- Stiffens a narrow end box of a robot's welded body where a wheel drive hangs on each side, and parts the box from the main body.
- Datum: x from the robot's middle, y from the box's middle, z from the floor's top.
- Side walls: inner faces at y ±98.1.
- Each drive plate outside them: M6 screws at x 279 and 299, z 57.7 and 134.7, driven from outside; 6 mm dowels at x 289, z 72.7 and 119.7.
- Two bars under the floor, at x 242 and 405, z -14.3, join the left and the right drive plate and take their share of the tipping load.
- Load from each drive: 780 N upward and 143 N m that tips it about the robot's long axis.
- An 80 x 80 x 25 mm fan, holes 71.5 mm apart, blows at computer fins 40 to 60 mm up. The computer begins at x 293.
- Two cable bundles pass at y ±64, z 101, in grommets for a 40 mm hole and 3 mm sheet.
- Water on the floor must run past.
- 40 a year, for both ends.

Two drives pull on opposite walls, so one piece should tie them together. I bend a U from 3.04 mm 5052-H32: a web across the box, and two flanges that lie flat behind the walls and take the screws. The thickness also fits the grommets. Laser and press brake make it without tooling, and it is welded in along the flanges.

The web stands at x 262, so the 25 mm fan ends at x 290, 3 mm short of the computer. The flanges reach x 315, 16 mm past the last screws. Their 8.7 mm holes take clinched M6 nuts, because the screws come from outside. The dowel holes are reamed together with the wall after welding.

The piece is 147 mm high and starts 7.7 mm above the floor, which lets water through. The 80 mm air hole and the two 40 mm cable holes leave webs of 7 mm between them.

The model, in FreeCAD:

```python
"""Bulkhead. The side walls are drawn against it before they are welded, so it sets the width of its end box.

The solid's x = 0 is the web's face, at x 262 of the brief, and its z = 0 is the lower edge, 7.72 above the floor's top.
Heights among the constants count from the ground, 170.28 below the floor's top; only PLATE_SCREWS and PLATE_DOWELS count from the axle, at AXLE_X and AXLE_Z.
"""

import FreeCAD as App
import Part
from FreeCAD import Vector

WALL_T, SHEET_T = 1.9, 2.28  # aluminium sheet
PLATE_T = 3.04  # aluminium sheet
BEND_R = {WALL_T: 2.5, SHEET_T: 2.5, PLATE_T: 4}  # inside radius for each thickness
CLEAR = {3: 3.4, 4: 4.5, 5: 5.5, 6: 6.6, 6.35: 7, 8: 9}  # clearance holes
NOSE_Y = 100
BULKHEAD_X, BULKHEAD_END, BULKHEAD_Z, BULKHEAD_TOP, BULKHEAD_HOLE = 262, 315, 178, 325, 80  # water runs through under it
GROMMET, GROMMET_Y = (40, 32, 44, 2.5), 64  # hole, bore, flange and its thickness; two in each bulkhead
AXLE_X, AXLE_Z = 310, 160
PLATE_SCREWS = [(x, z) for x in (-31, -11) for z in (68, 145)]  # beside the motor, where a straight driver reaches them from outside
PLATE_DOWELS = [(-21, z) for z in (83, 130)]
DOWEL = (6, 16)
DOWEL_SLIP = 0.03
PLATE_NUT_HOLE = 8.7  # M6 clinch nut
FAN_PITCH = 71.5
FAN_SCREW = (5, 8)
LOOM_Z = 271.5
ENDS = (-1, 1)
CORNERS = [(a, b) for a in ENDS for b in ENDS]  # the signs of the four quarters


def rounded_block(x, length, y, height, radius):
    """A block from x, y to each side, with its two upright edges at x rounded."""
    block = Part.makeBox(length, 2 * y, height, Vector(x, -y, 0))
    edges = [e for e in block.Edges if e.BoundBox.ZLength > height / 2 and abs(e.CenterOfMass.x - x) < 1e-4]
    return block.makeFillet(radius, edges)


def quarters(points):
    """The points of one quarter, and their images in the other three."""
    return [(a * x, b * y) for a, b in CORNERS for x, y in points]


def plate_holes(points):
    """World x and z of holes in a rear drive plate."""
    return [(AXLE_X + x, AXLE_Z + z) for x, z in points]


FAN_SCREWS = quarters([(FAN_PITCH / 2,) * 2])

y, flange, height = NOSE_Y - WALL_T, BULKHEAD_END - BULKHEAD_X, BULKHEAD_TOP - BULKHEAD_Z
outside = rounded_block(0, flange, y, height, BEND_R[PLATE_T] + PLATE_T)
inside = rounded_block(PLATE_T, flange, y - PLATE_T, height, BEND_R[PLATE_T])
bulkhead = outside.cut(inside)

holes = []
for points, d in ((PLATE_SCREWS, PLATE_NUT_HOLE), (PLATE_DOWELS, DOWEL[0] + DOWEL_SLIP)):
    for x, z in plate_holes(points):
        holes.append(Part.makeCylinder(d / 2, 2 * y + 2, Vector(x - BULKHEAD_X, -y - 1, z - BULKHEAD_Z), Vector(0, 1, 0)))
for points, d in (([(0, height / 2)], BULKHEAD_HOLE), ([(u, height / 2 + v) for u, v in FAN_SCREWS], CLEAR[FAN_SCREW[0]]), ([(b * GROMMET_Y, LOOM_Z - BULKHEAD_Z) for b in ENDS], GROMMET[0])):
    for u, v in points:
        holes.append(Part.makeCylinder(d / 2, PLATE_T + 2, Vector(-1, u, v), Vector(1, 0, 0)))

result = bulkhead.cut(holes).removeSplitter()
Part.show(result)
```
